The plastic body shell of an outdoor robot, 3 mm ASA, must be drawn down on to an aluminium base plate by screws from below, and come off again for service; six of these, fixed inside the shell's side walls, take the screws. At each place the plate is 5 mm thick with a 4.5 mm hole, centred 12 mm in from the wall's inner face; the wall leans inward by 3° as it rises, the plate's edge stops about 3.5 mm short of it, and a rail's foot begins 22 mm from it. A shove of 200 N on the shell may fall on one alone. That makes 1,200 a year.

ASA is the shell's own material, so the block bonds well to the wall and grows with it in the heat. It is milled, because one face must follow the wall's 3° lean while the underside sits flat on the plate.

The bonded face is 20 mm long and 22 mm high. If one block takes the whole 200 N, the bond sees 200 / 440 = 0.45 MPa on average. The screw holds the block 12 mm in from the wall, and with that lever a shove along the wall adds 200 × 12 / (22 × 20² / 6) = 1.6 MPa of pull at the bond's end. A methacrylate adhesive holds 5 MPa or more on such plastics, so the bond bears it. The block reaches 19 mm in from the wall, which stays clear of the rail's foot at 22 mm, and its upper inner corner is cut away.

A thread cut in ASA would wear with each removal, so the block takes a heat-set M4 brass insert, 6 mm long. The hole is 5.6 mm wide, as the usual insert of this size needs: one of 5 mm would be 0.6 mm too tight. The hole is 9 mm deep: an M4 × 12 screw comes 7 mm through the plate and doesn't touch bottom. At 5.6 mm, at least 4.2 mm of plastic stands round the hole.

The model, in CadQuery:

```python
"""Shell block. Bonded inside the shell; a screw from below draws it on to the base plate."""

import math
import cadquery as cq

INSERT_L, INSERT_HOLE = 6, 5.6  # heat-set, M4


def tan(degrees):
    return math.tan(math.radians(degrees))


def drilled(d, depth):
    """A blind hole up from z = 0 with a drill's point."""
    return (
        cq.Workplane("XZ")
        .polyline([(0, 0), (d / 2, 0), (d / 2, depth), (0, depth + d / 2 / tan(59))])
        .close()
        .revolve(360, (0, 0), (0, 1))
    )


SKIRT_Z = 168
SIDE = (-95, 170.5, SKIRT_Z, 91.7, 3)
BLOCK_L, BLOCK_DEPTH, BLOCK_H, BLOCK_SCREW = 20, 19, 22, 12

block = (
    cq.Workplane("YZ")
    .polyline([(-BLOCK_DEPTH, 0), (0, 0), (-BLOCK_H * tan(SIDE[4]), BLOCK_H), (-9, BLOCK_H), (-BLOCK_DEPTH, 13)])
    .close()
    .extrude(BLOCK_L / 2, both=True)
    .cut(drilled(INSERT_HOLE, INSERT_L + 3).translate((0, -BLOCK_SCREW, 0)))
)

result = block
```
